A robot's elbow carries a small spool, onto which its cables wind as the forearm rises. This part holds the spool in line with the elbow axis.

Measured from the elbow axis, the arm's middle plane and the rear face of a motor plate:

1. The spool is 36 mm across. Its axis is the elbow axis, 40 mm behind the plate's face and parallel to it.
2. The spool's end face is 45 mm from the middle plane and points toward it. It has two M4 threads, 9 mm above and below the axis.
3. The plate has two M4 threads, 36.5 mm from the middle plane and 9 mm above and below the axis. The motor stands on the same face, and its side is 30 mm from the middle plane.
4. With the spool already on it, the part goes in along the elbow axis through a 63 mm hole.
5. The cables pull with up to 10 N across the spool, 51 mm beyond its end face.
6. Quantity: 400 a year, in a dry, closed housing.

The two mounting faces stand square to each other, so one bent angle joins them. It is 1.5 mm mild steel, laser cut, bent once and zinc plated. The foot is 14 mm long and the leg 50 mm, which carries the sheet 10 mm past the spool's axis.

The entry hole sets the width. Seen along the axis, the foot's edge and the spool's far side are 58 mm apart. With a 30 mm wide bracket the pair fits a 62 mm circle and passes. At the spool's own 36 mm it would need 63.6 mm.

The worst pull is straight away from the plate. Beside the screw heads the foot carries 10 × (51 + 5) = 560 N mm. A section of 30 × 1.5 mm has a modulus of 11.25 mm³, so the stress is 50 MPa, well below yield. Plain 4.5 mm holes locate both ends, as a cable spool needs no closer fit.

The part in build123d (millimetres):

```python
"""J3 spool bracket.

The origin lies on the plate's rear face, level with the elbow axis and 45 mm from the middle plane.
x points away from the middle plane, y up, and z away from the plate.
"""

import math
from collections import namedtuple
from build123d import *

X, Y, Z = Vector(1, 0, 0), Vector(0, 1, 0), Vector(0, 0, 1)
CLEARANCE = {3: 3.4, 4: 4.5, 5: 5.5, 6: 6.6, 8: 9}


def outline(corners):
    """A flat face through (x, y) corners; a third number rounds that corner or, if negative, chamfers it."""
    points, edges, ends = [Vector(*c[:2]) for c in corners], [], []
    for k, corner in enumerate(corners):
        p, r = points[k], corner[2] if len(corner) > 2 else 0
        a, b = (points[k - 1] - p).normalized(), (points[(k + 1) % len(points)] - p).normalized()
        half = math.acos(max(-1, min(1, a.dot(b)))) / 2
        leg = r / math.tan(half) if r > 0 else -r
        ends.append((p + a * leg, p + (a + b).normalized() * (r / math.sin(half) - r) if r > 0 else None, p + b * leg))
    for k, (first, middle, last) in enumerate(ends):
        if (first - ends[k - 1][2]).length > 1e-6:
            edges.append(Edge.make_line(ends[k - 1][2], first))
        if middle is not None:
            edges.append(Edge.make_three_point_arc(first, middle, last))
        elif first != last:
            edges.append(Edge.make_line(first, last))
    face = Face(Wire(edges))
    return face if face.normal_at().Z > 0 else -face


def rounded(length, width, r):
    return outline([(x * length / 2, y * width / 2, r) for x, y in ((-1, -1), (1, -1), (1, 1), (-1, 1))])


def disc(d):
    return Face(Wire.make_circle(d / 2))


def facing(at, way):
    """The plane through a point that looks that way."""
    way = Vector(way)
    return Plane(at, x_dir=Y if abs(way.X) > 0.9 else X, z_dir=way)


def stand(at, way, clock=0):
    """The place of a round piece: its origin there, its z that way."""
    return Location(facing(at, way)) * Rot(0, 0, clock)


SHEET_T = 1.5
SHEET_BEND = 1.5
TIE_W = 4.8
TIE_PITCH = 16
Bracket = namedtuple("Bracket", "foot foot_w hole_in hole_pitch m leg leg_w lines_at lines_w")  # an angle; the lines lie across the outside of its leg, or with no width a spool stands there
J2_BRACKET = Bracket(14, 30, 8.5, 18, 4, 38, 30, 20, 24.5)
J4_PLATE_X = -44
J4_PLATE_T = 4
SPOOL_Y = 45
SPOOL_BRACKET_AT = stand((J4_PLATE_X + J4_PLATE_T, SPOOL_Y, 0), X)
SPOOL_BRACKET = J2_BRACKET._replace(leg=50, lines_at=-SPOOL_BRACKET_AT.position.X, lines_w=0)
TRAVEL = 4


def pierced(shape, *holes, slots=None):
    """A sheet's outline less round holes (points, diameter) and slots (points, width, angle)."""
    with BuildSketch() as sheet:
        add(shape)
        for points, d in holes:
            with Locations(*points):
                Circle(d / 2, mode=Mode.SUBTRACT)
        if slots:
            with Locations(*slots[0]):
                SlotCenterToCenter(TRAVEL, slots[1], slots[2], mode=Mode.SUBTRACT)
    return sheet.sketch.face()


TIE_SLOT = (2, TIE_W + 1, 0.4)
BEND_OUT = SHEET_BEND + SHEET_T


def tie_slots(width):
    """Four closed slots, for two ties round lines that wide, which run along y."""
    return [place * rounded(*TIE_SLOT) for place in GridLocations(width + TIE_SLOT[0], TIE_PITCH, 2, 2).local_locations]


def bracket_foot(b, end=-BEND_OUT, r=0):
    """A bracket's foot, and the strip that goes on from it to that end."""
    half = [(-b.foot, b.foot_w / 2, 2), *[(-BEND_OUT - 1, b.foot_w / 2, 2), (-BEND_OUT - 1, b.leg_w / 2)] * (b.foot_w > b.leg_w), (end, b.leg_w / 2, r)]
    return pierced(outline([*half, *((x, -y, *rest) for x, y, *rest in half[::-1])]), ([(-b.hole_in, way * b.hole_pitch / 2) for way in (-1, 1)], CLEARANCE[b.m]))


def leg_openings(b):
    """The slots for a bracket's ties, or the holes for its spool's screws."""
    return tie_slots(b.lines_w) if b.lines_w else [Pos(0, way * b.hole_pitch / 2) * disc(CLEARANCE[b.m]) for way in (-1, 1)]


b = SPOOL_BRACKET

slots = [Pos(b.lines_at, 0) * slot for slot in leg_openings(b)]
with BuildPart() as angle:
    extrude(bracket_foot(b), amount=SHEET_T, dir=Z)
    revolve(angle.faces().sort_by(Axis.X)[-1], Axis((-BEND_OUT, 0, BEND_OUT), -Y), 90)
    with BuildSketch(Plane((0, 0, 0), x_dir=Z, z_dir=-X)):
        add(outline([(BEND_OUT, -b.leg_w / 2), (b.leg, -b.leg_w / 2, 2), (b.leg, b.leg_w / 2, 2), (BEND_OUT, b.leg_w / 2)]))
        add(slots, mode=Mode.SUBTRACT)
    extrude(amount=SHEET_T)

result = angle.part
```
